- Sits at each end of a magnet rotor, keeps its core in place, and gives metal to drill away when the rotor is balanced.
- Datum: the shaft axis. Shaft seat 50.04 mm; pressed on along the shaft and held by the fit alone.
- The front one lies in a 4 mm space between a 56 mm shaft collar and the core; the rear one is pressed against the core.
- Core 90 mm across, with magnets on it to 102 mm. The plate must not lead their flux from pole to pole.
- It turns inside potted end turns of 105 mm bore, up to 4000 rpm.
- Correction needed: 100 g·mm at each end.
- 3,000 a year.

The magnets rule out plain steel, which would short their ends, so I take 304. It is nearly non-magnetic, and dense enough to give useful corrections: a flat-bottomed 6 mm hole, 3 mm deep at 44 mm radius, removes 0.67 g × 44 = 30 g·mm. Four holes side by side cover the 100 g·mm asked. They need a flat-bottomed drill: an ordinary one has a 1.8 mm point, which at this depth would go through the 4 mm plate into the core. Aluminium would need about three times as many.

At 100 mm outside, the plate lies just within the magnets' 102 mm and runs 2.5 mm clear of the end turns. The 4 mm sheet fills the space at the collar.

It is laser cut, since a ring this plain needs no tool. Only the bore matters, so that is finished on the lathe to 49.97 mm, 0.07 mm under the shaft seat, to hold without screws or a key. Both edges of the bore have a 0.5 mm chamfer, so the plate starts straight and can go on either way round.

The part in build123d (millimetres):

```python
"""Balancing plate."""

from build123d import *

EDGE = 0.5
CORE_BORE = 50
BALANCE_D = 100
BALANCE_BORE = CORE_BORE - 0.03
BALANCE_T = 4
outside = BALANCE_D
bore = BALANCE_BORE
length = BALANCE_T
edge = EDGE

with BuildPart() as ring:
    with BuildSketch():
        Circle(outside / 2)
        Circle(bore / 2, mode=Mode.SUBTRACT)
    extrude(amount=length)
    if edge:
        chamfer(ring.edges().filter_by(GeomType.CIRCLE).group_by(SortBy.RADIUS)[0], edge)

result = ring.part
```
